- A leg of a scissor lift, through which the lift is pushed up.
- Datum: the knee pivot at one end, x along the leg.
- Pivots at x 0, 195 and 390 mm, all on one line. Each turns in a bought flanged bush, 12 mm outside, with a body 6 mm long.
- Push bar: a 20 mm square steel tube that meets the leg's inner face squarely, centred at x 60. It must be one with the leg.
- Neighbouring legs run along the inner side, where the bush flanges are. From the flanges to the middle pin's head and the roller at x 390, both on the outer side, there are 6.8 mm for the leg, paint included.
- Worst load, lift at its lowest: 175 N across the leg at x 390, held by the push bar.
- Damp greenhouse air.
- Needed: 40 a year.

With 175 N at the far pivot, the leg bends most at the push bar: 175 x 330 = 58 N m. A bar of 22 x 6.35 mm has a section modulus of 512 mm³, so it sees 113 MPa. At the middle pivot the hole leaves 429 mm³ for 34 N m, or 80 MPa. S355 bears both with room for the weld, and it welds well to the tube.

The 6.35 mm plate leaves 0.45 mm of the layer for paint, and holds the bush's whole 6 mm body.

The outline is laser cut with round ends about the outer pivots, which leaves 5 mm of steel round each bush. A laser's hole is too rough for a pressed bush, so all three are reamed to 12 mm. There are no other holes: the push bar is welded on, then the leg is powder coated with its three bores plugged, since powder in them would spoil the bushes' press fit.

The part in CadQuery (millimetres):

```python
"""Drive leg."""

import cadquery as cq

LEG_T = 6.35
LEG_L = 390
LEG_W = 22
BUSH_D = 12

bar = (
    cq.Workplane("XY")
    .center(LEG_L / 2, 0)
    .slot2D(LEG_L + LEG_W, LEG_W)
    .extrude(LEG_T / 2, both=True)
)

LEG_HOLES = (
    cq.Workplane("XY")
    .pushPoints([(x, 0) for x in (0, LEG_L / 2, LEG_L)])
    .circle(BUSH_D / 2)
    .extrude(LEG_T, both=True)
)

result = bar.cut(LEG_HOLES)
```
